Two facing shoes work in a brake drum of 110 mm bore, and both are to be the same piece.

The drum's axis is the datum. One end of the shoe pivots on a fixed pin, 12 mm in diameter, 38 mm to one side, between the pin's two collars, which are 18 mm across and stand 15.4 mm apart. The other end rests on a cam, 38 mm to the other side, whose contact stands 4 mm off the middle line when released and 5.8 when set. The cam pushes with 2.4 kN. A tube 31 mm across passes through the middle. The lining is a bought strip, 4 thick, 15 wide and 104 degrees long. Two pull-off springs, 8 mm across in 1 mm wire, join the shoes 21 mm to each side of the axis.

The shoes must come out without dismantling the pin. 80 a year, in dust and damp.

At 80 a year a casting pattern doesn't pay, so I mill the shoe from 42CrMo4. It is then hardened, because the cam's corner presses on it along a line with 2.4 kN.

The back is a 51 mm radius, which with the 4 mm lining makes the drum's 55. The lining is glued on, and the shoe is as wide as it, 15 mm. At the pivot a 12.1 mm hole is cut open, as the shoe starts 1.5 mm off the middle line. So it is a saddle that lifts off the pin, and the springs hold it there. At the cam end a flat lies 5.8 mm off the middle, level with the cam when the brake is set.

The throat is cut back to 24 mm, 8.5 clear of the tube when the brake is set, with 3.5 mm corners. From there to 36 mm the shoe is thinned to a 5 mm web with two 3 mm holes, so that the springs' small hooks reach through.

The model, in CadQuery:

```python
"""Brake shoe."""

import math
import cadquery as cq

BRAKE_D = 110
BRAKE_ARM = 38
BRAKE_SHOE_W = 15
LINING_T = 4
BRAKE_WEB = 5
BRAKE_THROAT = (27, 24)
BRAKE_STEP = 12
BRAKE_CORNER_R = 3.5
BRAKE_SPRING_X = 21
BRAKE_HOOK_Y = 28
CAM_D = 20
CAM_T = 8
CAM_TURN = 12
ANCHOR_D = 12
CAM_LIFT = math.sqrt(CAM_D**2 - CAM_T**2) / 2 * math.sin(math.radians(CAM_TURN)) + CAM_T / 2 * math.cos(math.radians(CAM_TURN))
HOOK_HOLE_D = 3


def holes(d, points):
    return cq.Workplane("XY").pushPoints(points).circle(d / 2).extrude(BRAKE_SHOE_W / 2, both=True)


def make_brake_shoe():
    reach, throat = BRAKE_THROAT
    outline = (
        cq.Workplane("XY")
        .polyline([(-60, CAM_LIFT), (-reach, CAM_LIFT), (-reach, throat), (reach, throat), (reach, 1.5), (60, 1.5), (60, 60), (-60, 60)])
        .close()
        .extrude(BRAKE_SHOE_W / 2, both=True)
        .edges("|Z")
        .edges(cq.selectors.BoxSelector((-reach - 1, throat - 1, -1), (reach + 1, throat + 1, 1)))
        .fillet(BRAKE_CORNER_R)
    )
    shoe = (
        cq.Workplane("XY")
        .circle(BRAKE_D / 2 - LINING_T)
        .extrude(BRAKE_SHOE_W / 2, both=True)
        .intersect(outline)
        .cut(holes(ANCHOR_D + 0.1, [(BRAKE_ARM, 0)]))
        .cut(holes(HOOK_HOLE_D, [(x, BRAKE_HOOK_Y) for x in (-BRAKE_SPRING_X, BRAKE_SPRING_X)]))
    )
    # a thin web for the springs' hooks
    pocket = (
        cq.Workplane("XY")
        .rect(2 * reach, 2 * BRAKE_STEP)
        .extrude((BRAKE_SHOE_W - BRAKE_WEB) / 2)
        .edges("|Z")
        .fillet(BRAKE_CORNER_R)
    )
    for z in (BRAKE_WEB / 2, -BRAKE_SHOE_W / 2):
        shoe = shoe.cut(pocket.translate((0, throat, z)))
    return shoe


result = make_brake_shoe()
```
